- Rear wall of a small carrier's load bed: it stops the lower tier of crates from sliding back on a slope.
- Datum: the bed floor's upper face, the bed's centre line, and the plane that touches the front of two upright tubes.
- Tubes: 22 mm in diameter, 120 mm either side of the centre line, of steel, rising well above the board, which is fixed to them. They catch the upper tier.
- A plate, 270 wide, joins the tubes at the back, 22 mm behind the datum plane and 155 to 240 mm above the floor.
- Crates: 520 wide and 320 high.
- Load: 161 kg on a 25° slope, or 0.67 kN, if the bed hasn't levelled yet.
- Hands, rain and fruit acid.
- 20 a year.

Two tubes already stand behind the board and carry the push, so the board only has to spread 0.67 kN between them and stay flat. Folded sheet does that: DC01, 1.5 mm, laser-cut and bent, then welded in and painted with the bed.

It is 570 mm wide, 25 mm beyond the crates on each side. It stands 232 mm high, well above the middle of a 320 mm crate, so a crate can't tip over it.

The top and both sides are folded back. These flanges stiffen the free edges and turn the raw edge away from hands. They end 21.5 mm behind the tubes' front, just short of the plate that joins the tubes. At the corners the flanges stop short of each other, so the blank folds without tearing.

The top flange would run into the tubes. Two notches, 24 mm wide, let them through with 1 mm on each side.

CAD program (CadQuery, mm):

```python
"""Headboard. x points forward and z up; the floor's upper face is at z = 137.5, the plane at the tubes' front at x = -598.5, and the centre line at y = 0."""

import cadquery as cq

SIDES = (1, -1)  # left, right
BED_UNDER = 96
BED_H = 40
BED_TOP = BED_UNDER + BED_H
BED_T = 1.5
BED_BEND_R = 2
FLOOR_Z = BED_TOP + BED_T
HEAD_X, HEAD_W, HEAD_TOP, HEAD_FLANGE = -597, 570, 370, 23
HOOP_D = 22
HOOP_Y = 120
HOOP_X = HEAD_X - BED_T - HOOP_D / 2


def block(length, width, height):
    """A block forward from the flanges' rear edge and up from the floor."""
    return cq.Workplane("XY", origin=(HEAD_X - HEAD_FLANGE, 0, FLOOR_Z)).box(
        length, width, height, centered=(False, True, False)
    )


def make_headboard():
    bend = BED_BEND_R + BED_T
    inside = HEAD_FLANGE - BED_T

    side_h = HEAD_TOP - bend - FLOOR_Z - 0.5
    sides = (
        block(HEAD_FLANGE, HEAD_W, side_h)
        .edges("|Z and >X")
        .fillet(bend)
        .cut(block(inside, HEAD_W - 2 * BED_T, side_h).edges("|Z and >X").fillet(BED_BEND_R))
    )

    top_w = HEAD_W - 2 * (bend + 0.5)
    top_h = HEAD_TOP - FLOOR_Z
    top = (
        block(HEAD_FLANGE, top_w, top_h)
        .edges(">X and >Z")
        .fillet(bend)
        .cut(block(inside, top_w, top_h - BED_T).edges(">X and >Z").fillet(BED_BEND_R))
    )

    # the two upright tubes pass the flange
    notches = (
        cq.Workplane("XY", origin=(HOOP_X, 0, HEAD_TOP))
        .pushPoints([(0, s * HOOP_Y) for s in SIDES])
        .box(40, HOOP_D + 2, 2 * bend + 3)
    )
    return sides.union(top).cut(notches)


result = make_headboard()
```
